Between a cupboard's left and right drawers, a front and a rear divider hold the ends of three wooden drawer runners. The runners, 16 high and 12 thick, need backing in between. Nobody sees this part.

Datum: x = 0 in the middle, y from the front edges of the case sides, z from the drawer opening's half height. The dividers' facing surfaces are at y = 58 and y = 409. Each has two 10 mm dowel holes, 21 deep, at x = 0, z = ±15, for dowels 40 long. The case sides swell, so this distance changes by up to 2.6 mm either way.

The runners' backs lie at x = −11 (one, at z = 0) and x = +11 (two, at z = ±24). Their 3.5 × 30 screws are at y = 166 and 301. Each runner brings about 35 N. Rails limit the height to z = ±49. We build 200 cupboards a year, with one of these in each.

The distance between the dividers changes, but a piece with its grain running front to back hardly changes in length. Fitted tight, it would push the dividers apart when the case shrinks. I make it 348 mm long, against the front divider, which leaves 3 mm free at the rear.

Both ends have two 10 mm holes, 21 mm deep. The front dowels can be glued, and the rear ones stay dry in their divider and slide there.

It is planed beech, which holds screws well and needn't match anything in sight. The thickness is 22 mm, set by the runners' backs. The height is 80 mm, which covers the outer runners with 8 mm to spare and stays 9 mm clear of the rails.

The runner screws go 18 mm into 22 mm of wood from both faces. They pass each other because the left ones are at half height and the right ones 24 mm above and below.

The part in FreeCAD (millimetres):

```python
"""Centre bearer. Backs the inner runners from divider to divider. Its rear dowels are dry, so that the sides can swell."""

import FreeCAD as App
import Part
from FreeCAD import Vector

DEPTH = 470
BOARD_T = 20
RAIL_Z = 578  # underside of the drawer rails
POCKET_H = 98  # opening for the drawers
SET_BACK = 3  # floor, rails and top lie behind the front edges of the sides
DIVIDER_T = 22
DRAWER_RAIL_W = 55
BACK_T = 6
COUNTER_RAIL_Z = RAIL_Z + BOARD_T + POCKET_H
BACK_Y = DEPTH - BACK_T
FLOOR_W = BACK_Y - SET_BACK
DOWEL_D = 10
BEARER_H, BEARER_GAP, BEARER_DOWEL, BEARER_DOWEL_ZS = 80, 3, 40, (-15, 15)
BEARER_YS = SET_BACK + DRAWER_RAIL_W, BACK_Y - DRAWER_RAIL_W - BEARER_GAP
RUNNER_SCREW = (3.5, 30)
GAP = 2
FRONT_PROUD = 3
SHALLOW_H = (POCKET_H - 3 * GAP) / 2
DRAWER_Z = COUNTER_RAIL_Z - POCKET_H / 2
SHALLOW_ZS = [DRAWER_Z + s * (SHALLOW_H + GAP) / 2 for s in (-1, 1)]
LIP_T = 8
RUNNER_T = 12
RUNNER_SCREW_IN = 28
RUNNER_Y = LIP_T - FRONT_PROUD
RUNNER_SCREW_YS = [SET_BACK + RUNNER_SCREW_IN - RUNNER_Y + k * (FLOOR_W - 2 * RUNNER_SCREW_IN) / 3 for k in range(4)]


def holes(body, points, direction, d, depth):
    """Blind holes from the points into the body."""
    return body.cut([Part.makeCylinder(d / 2, depth, point, direction) for point in points])


def pilots(body, points, direction, screw, through):
    """Pilot holes for a screw that first passes through so much."""
    return holes(body, points, direction, round(0.7 * screw[0], 1), screw[1] - through + 1)


def inner_runner_pilots(body, ys):
    left = [Vector(-DIVIDER_T / 2, y, 0) for y in ys]
    right = [Vector(DIVIDER_T / 2, y, z - DRAWER_Z) for y in ys for z in SHALLOW_ZS]
    body = pilots(body, left, Vector(1, 0, 0), RUNNER_SCREW, RUNNER_T)
    return pilots(body, right, Vector(-1, 0, 0), RUNNER_SCREW, RUNNER_T)


front_y, rear_y = BEARER_YS
bearer = Part.makeBox(DIVIDER_T, rear_y - front_y, BEARER_H, Vector(-DIVIDER_T / 2, front_y, -BEARER_H / 2))
front = [Vector(0, front_y, z) for z in BEARER_DOWEL_ZS]
rear = [Vector(0, rear_y, z) for z in BEARER_DOWEL_ZS]
bearer = holes(bearer, front, Vector(0, 1, 0), DOWEL_D, BEARER_DOWEL / 2 + 1)
bearer = holes(bearer, rear, Vector(0, -1, 0), DOWEL_D, BEARER_DOWEL / 2 + 1)
bearer = inner_runner_pilots(bearer, [RUNNER_Y + y for y in RUNNER_SCREW_YS[1:-1]])

result = bearer
Part.show(result)
```
